Gas valves leave a clean room with a lapped sealing face and three open ports underneath. A removable cover must protect them until the valve is mounted. Heights are from the sealing face, upward.

- Foot to be covered: 28.6 mm square, 6.3 mm thick, corner radius 3 mm, edges broken by 0.2 mm.
- Above the foot the valve narrows to 22.4 mm diameter.
- The ports' sealing surfaces lie 0.6 mm inside the face.
- The valve weighs 165 g and travels bagged and boxed.
- The cover goes on and comes off by hand, straight along the valve's axis, without tools and without scratching the steel.
- Quantity: 3,000 a year.

A soft cover that grips by its own spring needs no fastener, so I mould a square tray in LDPE, which cannot scratch the steel.

The inside is 29.4 mm square at the floor, 0.4 mm clear of the foot on each side. Sixteen ribs, four on each wall, bridge that gap and press on the foot by at least 0.2 mm. They are 0.9 mm wide at the base, so they yield and take up the foot's tolerance, where a plain tight wall would have to stretch as a whole. Each rib grips up to 5.2 mm, below the foot's top, then slopes back to the wall to lead the foot in.

The walls start 1.3 mm thick, the floor is 1.2 mm, and 0.6° of draft lets the tray leave the mould. The mould parts at the top of the brim. The brim is 38.6 mm square and stands out 3.3 mm for the fingers.

The grip is only friction, so a hard knock can loosen the cover.

The part in FreeCAD (millimetres):

```python
"""Shipping cap, drawn from its underside. The valve's sealing face rests on the floor, at z = TRAY_T."""

import FreeCAD as App
import Part
from FreeCAD import Vector
from math import radians, tan

FOOT_W = 28.6
TRAY_W, TRAY_H, TRAY_R, TRAY_T, TRAY_WALL, TRAY_DRAFT = 32, 13.3, 4, 1.2, 1.3, 0.6
BRIM_W, BRIM_R, ROOT_R, FLOOR_R = 38.6, 3, 0.6, 0.4
RIBS, RIB_W, RIB_H, RIB_RAMP, RIB_PITCH, RIB_GRIP = 4, 0.9, 5.2, 2, 7, 0.2  # ribs on each wall yield to the foot and grip it


def rounded_square(width, radius, z):
    c = width / 2 - radius
    centres = [(c, c), (-c, c), (-c, -c), (c, -c)]
    arcs = [
        Part.makeCircle(radius, Vector(x, y, z), Vector(0, 0, 1), 90 * i, 90 * i + 90)
        for i, (x, y) in enumerate(centres)
    ]
    edges = []
    for i, arc in enumerate(arcs):
        following = arcs[(i + 1) % 4]
        edges += [arc, Part.makeLine(arc.Vertexes[-1].Point, following.Vertexes[0].Point)]
    return Part.Wire(edges)


def edges_on_brim_level(shape, width):
    """Edges at the height of the brim's top, within a square of the given width."""
    limit = width / 2 + 0.01
    return [
        e for e in shape.Edges
        if all(abs(v.Z - TRAY_T) < 1e-5 and max(abs(v.X), abs(v.Y)) < limit for v in e.Vertexes)
    ]


face, back = FOOT_W / 2 - RIB_GRIP, (TRAY_W - TRAY_WALL) / 2
slope = tan(radians(TRAY_DRAFT))
profile = Part.makePolygon([
    Vector(face - RIB_H * slope, -RIB_W, 0),
    Vector(back, -RIB_W, 0),
    Vector(back, -RIB_W, RIB_H + RIB_RAMP),
    Vector(face, -RIB_W, RIB_H),
    Vector(face - RIB_H * slope, -RIB_W, 0),
])
rib = Part.Face(profile).extrude(Vector(0, 2 * RIB_W, 0))
rib_top = RIB_W / 2 - TRAY_H * slope
section = Part.makePolygon([
    Vector(0, -RIB_W / 2, 0),
    Vector(0, RIB_W / 2, 0),
    Vector(0, rib_top, TRAY_H),
    Vector(0, -rib_top, TRAY_H),
    Vector(0, -RIB_W / 2, 0),
])
rib = rib.common(Part.Face(section).extrude(Vector(TRAY_W / 2, 0, 0)))

draft = (TRAY_H - TRAY_T) * slope
tray = Part.Face(rounded_square(BRIM_W, BRIM_R, 0)).extrude(Vector(0, 0, TRAY_T))
body = Part.makeLoft([
    rounded_square(TRAY_W, TRAY_R, TRAY_T),
    rounded_square(TRAY_W - 2 * draft, TRAY_R - draft, TRAY_H),
], True, True)
tray = tray.fuse(body).removeSplitter()
tray = tray.makeFillet(ROOT_R, edges_on_brim_level(tray, TRAY_W))

inner_w, inner_r = TRAY_W - 2 * TRAY_WALL, TRAY_R - TRAY_WALL
pocket = Part.makeLoft([
    rounded_square(inner_w, inner_r, TRAY_T),
    rounded_square(inner_w + 2 * draft, inner_r + draft, TRAY_H),
], True, True)
tray = tray.cut(pocket)
tray = tray.makeFillet(FLOOR_R, edges_on_brim_level(tray, inner_w))

ribs = []
for angle in (0, 90, 180, 270):
    for i in range(RIBS):
        placed = rib.translated(Vector(0, (i - (RIBS - 1) / 2) * RIB_PITCH, TRAY_T))
        ribs.append(placed.rotated(Vector(0, 0, 0), Vector(0, 0, 1), angle))
tray = tray.fuse(ribs).removeSplitter()

result = tray
Part.show(result)
```
